A tugger's drive box hangs from its steering shaft on one horizontal pin and rocks on it by 2.5° each way, all day, as the floor changes.

Measured from the pin's middle, the shaft's head has a 16 mm reamed hole and reaches 30 mm to each side. Next come two bronze bushes, from 30.2 to 45.2, whose bores measure 15.97 after pressing. The pin must turn freely in them, and it goes in from one end once the head stands between them, before the joint is lowered between the motors. The motors leave 109 mm of length at this height.

One bush can see 745 N across the pin. Thrust along the axis passes from bush to head, so the pin only has to stay put. Dusty indoor floor, little chance to grease. We need 150 a year.

Strength is easy here: 745 N acting 7.7 mm outside the head gives 5.7 N m, or about 15 MPa in a 16 mm pin. Wear decides the material, because the pin rocks through a small angle on the same patch of bronze. I choose 42CrMo4, oil hardened to 50 HRC and ground.

The diameter is 15.92 mm. That leaves 0.05 mm in the closed-in bushes, and the pin still passes through the head's 16 mm hole.

Assembly is from one end, so the pin has no head. Two 16 mm circlips hold it, in grooves that start 45.3 mm from the middle, 0.1 mm outside each bush. Another 3 mm beyond the groove's inner face backs the clip, which makes the pin 96.6 mm long, inside the room between the motors. The ends have 0.5 mm chamfers to lead it in. Blackening keeps the ground size.

The model, in FreeCAD:

```python
"""Rock pin."""

import FreeCAD as App
import Part
from FreeCAD import Vector

CIRCLIPS = {16: (15.2, 1, 2.2, 3.7, 3.3), 20: (19, 1.2, 2.6, 4, 3.6), 25: (23.9, 1.2, 3, 4.4, 4.2), 40: (37.5, 1.75, 4.4, 6, 5.6)}  # DIN 471: groove, thickness, back, lug, gap
CUP_D = 89
ROCK_PIN = 16
ROCK_PLAY = 0.08
ROCK_CLIP = CUP_D / 2 + 0.8


def groove(size, d, z, side=1):
    """The ring to cut for a DIN 471 groove in a shaft of diameter d. The circlip bears at z and lies to one side of it."""
    floor, t = CIRCLIPS[size][:2]
    low, high = sorted((z, z + side * (t + 0.1)))
    ring = Part.makeCylinder(d / 2 + 1, high - low, Vector(0, 0, low))
    return ring.cut(Part.makeCylinder(floor / 2, high - low + 2, Vector(0, 0, low - 1)))


d = ROCK_PIN - ROCK_PLAY
end = ROCK_CLIP + 3
pin = Part.makeCylinder(d / 2, 2 * end, Vector(0, 0, -end))
pin = pin.makeChamfer(0.5, [e for e in pin.Edges if abs(e.CenterOfMass.z) > end - 0.01])
for side in (-1, 1):
    pin = pin.cut(groove(ROCK_PIN, d, side * ROCK_CLIP, side))

result = pin
Part.show(result)
```
